For a 12-way cable plug we need the metal contact, 2.4 million a year. It joins a 22 AWG stranded wire, 1.2 mm over its insulation, to a header pin 0.5 mm square, and carries about 1 A.

It is pushed from the rear into a plastic cavity 1.5 wide, 1.7 high and 7.7 long. From the front of the plug, 0.7 beyond the cavity's end, the pin reaches in by 3.3 to 4 mm; its centre is 1.15 from the cavity's outer wall. A plastic spring in that wall has two teeth to hold the contact. They are 0.35 wide, 0.35 deep and 1.05 long, centred 0.325 each side of the middle, and end 6.4 from the cavity's rear. Someone tugging at the cable may put 4 N on one wire. The plug is mated only a few times, in server air of 55 °C.

Phosphor bronze springs well and conducts well enough for 1 A. Strip 0.15 thick runs through a progressive die, then gets nickel and gold. The channel's bends have an inside radius of 0.3, twice the thickness.

The contact is a channel 1.4 x 1.6, which leaves 0.1 in the cavity each way, so it can't tip. Two leaves grip the pin from both sides, 2.1 behind the plug's mouth, where even a 3.3 pin reaches. They stand 0.18 apart, so the pin spreads each by 0.16; I estimate 0.5 N a leaf, to be measured. A full-height nose guards their tips.

Two notches, 1.25 long, take the teeth with 0.1 at each end. The side walls and a spine 0.15 wide carry the pull past them: about 0.10 mm², so 4 N makes 40 MPa.

At the rear one pair of wings is crimped on the strands and another on the insulation, which keeps bending off the bare wire.

The part in FreeCAD (millimetres):

```python
"""Contact. A channel that fills its cavity: two pairs of crimp wings, twin leaves that grip the pin between them, and a nose that guards their tips."""

from math import copysign, cos, radians, sin, tan
import FreeCAD as App
import Part
from FreeCAD import Vector

PLAY = 0.1
LANCE_X = (2.2, 6.4)
TOOTH_L = 1.05
STRIP = 0.15
BEND_R = 0.3
CONTACT_W = 1.4
CONTACT_H = 1.6
KEEL_H = 0.6
CONTACT_X, ROOT_X, NOSE_X = (0.2, 7.6), (2.7, 4.05), (7.15, 7.6)
LEAF_L, LEAF_R, LEAF_BEND, TIP_L, TIP_BEND = 2.1, 0.45, 12, 0.3, 48  # 2.1 behind the plug's mouth the pin spreads each leaf by 0.16, with 0.5 N
NOTCH_X, NOTCH_ANGLE, SPINE_W = (LANCE_X[1] - TOOTH_L - PLAY, LANCE_X[1] + PLAY), 75, 0.15  # the teeth's notches reach from the spine so far round the bends
MID_R, BASE_W, WALL_H = BEND_R + STRIP / 2, CONTACT_W - 2 * (BEND_R + STRIP), CONTACT_H - BEND_R - STRIP
WINGS = [((0.2, 1), 0.55, 0.45, 75, 0), ((1.25, 2.45), 0, 0.2, 140, 0.32)]

ORIGIN, X, Y, Z = Vector(0, 0, 0), Vector(1, 0, 0), Vector(0, 1, 0), Vector(0, 0, 1)


def size(span):
    return abs(span[1] - span[0])


def beside(point, heading, offset):
    """The point that lies so far to the left of a heading."""
    return (point[0] - offset * sin(heading), point[1] + offset * cos(heading))


def strips(axes, origin, start, steps, width):
    """Extrudes a bent strip and its mirror image; each step of its middle line is a straight run, then a bend's radius and angle."""
    point, heading, legs = start, 0, []
    for run, radius, angle in steps:
        if run:
            end = (point[0] + run * cos(heading), point[1] + run * sin(heading))
            legs.append([(point, heading), (end, heading)])
            point = end
        if angle:
            reach = copysign(radius, angle)
            centre = beside(point, heading, reach)
            turns = [heading + radians(angle) * part for part in (0, 0.5, 1)]
            legs.append([(beside(centre, turn, -reach), turn) for turn in turns])
            point, heading = legs[-1][-1]

    # out along the right side of the strip, across its end and back along the left
    right = [[beside(p, h, -STRIP / 2) for p, h in leg] for leg in legs]
    left = [[beside(p, h, STRIP / 2) for p, h in reversed(leg)] for leg in reversed(legs)]
    u, v = axes
    outline = []
    for leg in right + [[right[-1][-1], left[0][0]]] + left + [[left[-1][-1], right[0][0]]]:
        points = [origin + u * a + v * b for a, b in leg]
        if len(points) == 3:
            outline.append(Part.Arc(*points).toShape())
        else:
            outline.append(Part.LineSegment(*points).toShape())
    strip = Part.Face(Part.Wire(outline)).extrude(u.cross(v) * width)
    return strip.fuse(strip.mirror(ORIGIN, Y))


def open_wing(rise, radius, angle, run):
    """How far a crimp wing stands above the channel's bend before it is closed."""
    return rise + radius * radians(angle) + run


crimped = True

bent = BEND_R + STRIP
walls = [(x, [(rise, radius, angle), (run, 0, 0)] if crimped else [(open_wing(rise, radius, angle, run), 0, 0)]) for x, rise, radius, angle, run in WINGS]
walls += [(x, [(KEEL_H - bent, 0, 0)]) for x in ((WINGS[0][0][1], WINGS[1][0][0]), (WINGS[1][0][1], CONTACT_X[1]))]
walls += [(x, [(WALL_H, 0, 0)]) for x in (ROOT_X, NOSE_X)]

parts = []
for x, steps in walls:
    parts.append(strips((Y, Z), Vector(x[0], 0, 0), (0, STRIP / 2), [(BASE_W / 2, MID_R, 90), *steps], size(x)))

leaf = [(0, LEAF_R + STRIP / 2, LEAF_BEND), (LEAF_L, LEAF_R + STRIP / 2, -TIP_BEND), (TIP_L, 0, 0)]
parts.append(
    strips((X, Y), Vector(ROOT_X[1], 0, KEEL_H + STRIP), (0, -(CONTACT_W - STRIP) / 2), leaf, CONTACT_H - KEEL_H - STRIP)
)

contact = parts[0]
for part in parts[1:]:
    contact = contact.fuse(part).removeSplitter()

corners = [(SPINE_W / 2, 0), (BASE_W / 2 + bent * tan(radians(NOTCH_ANGLE)), 0), (BASE_W / 2, bent), (SPINE_W / 2, bent)]
notch = Part.Face(Part.makePolygon([Vector(NOTCH_X[0], y, z) for y, z in corners + corners[:1]])).extrude(X * size(NOTCH_X))
contact = contact.cut(notch).cut(notch.mirror(ORIGIN, Y))

result = contact.removeSplitter()
Part.show(result)
```
